Where the plastic cabinet of a vehicle unit stands over its steel floor, each inner side wall stops short, and the gap lets in dust and lets the wall buzz. The wall's free edge is 1.4 mm thick, centred 60.2 mm from the unit's centreline, and 0.8 mm above the floor. Round posts reach down to the floor just inside it, out to 59.5 mm, and slide 4.5 mm lengthwise over the floor as the case closes. The steel side stands at 64 mm, rising from a 1.5 mm bend, and the floor under the wall is 82.6 mm long. Two go in each unit, so 6,000 a year, at -30 to 60 °C.

A narrow gap that has to close softly, with parts sliding past, suits a felt strip stuck to the floor. Felt 1 mm thick in a 0.8 mm gap is squeezed by a fifth, enough to seal and damp without pushing the case apart.

The strip is 3 mm wide, about the narrowest that cuts and handles well. Set with its inner edge at 59.8 mm, it clears the posts by 0.3 mm as they slide and still lies under 1.1 mm of the wall's 1.4 mm edge. Its outer edge, at 62.8 mm, stays off the steel side and lies only 0.3 mm onto the bend, which has risen just 0.03 mm there.

It is 82 mm long, so it covers all but 0.6 mm of the floor's length. A steel-rule die cuts it, with 1 mm corners.

The model, in CadQuery:

```python
"""Side strip."""

import cadquery as cq

CUT_R = 1
SIDE_FELT = 1
STRIP_W = 3
SIDE_STRIP = 82
length = SIDE_STRIP
width = STRIP_W
thickness = SIDE_FELT

result = (
    cq.Workplane("XY")
    .box(length, width, thickness, centered=(True, True, False))
    .edges("|Z")
    .fillet(CUT_R)
)
```
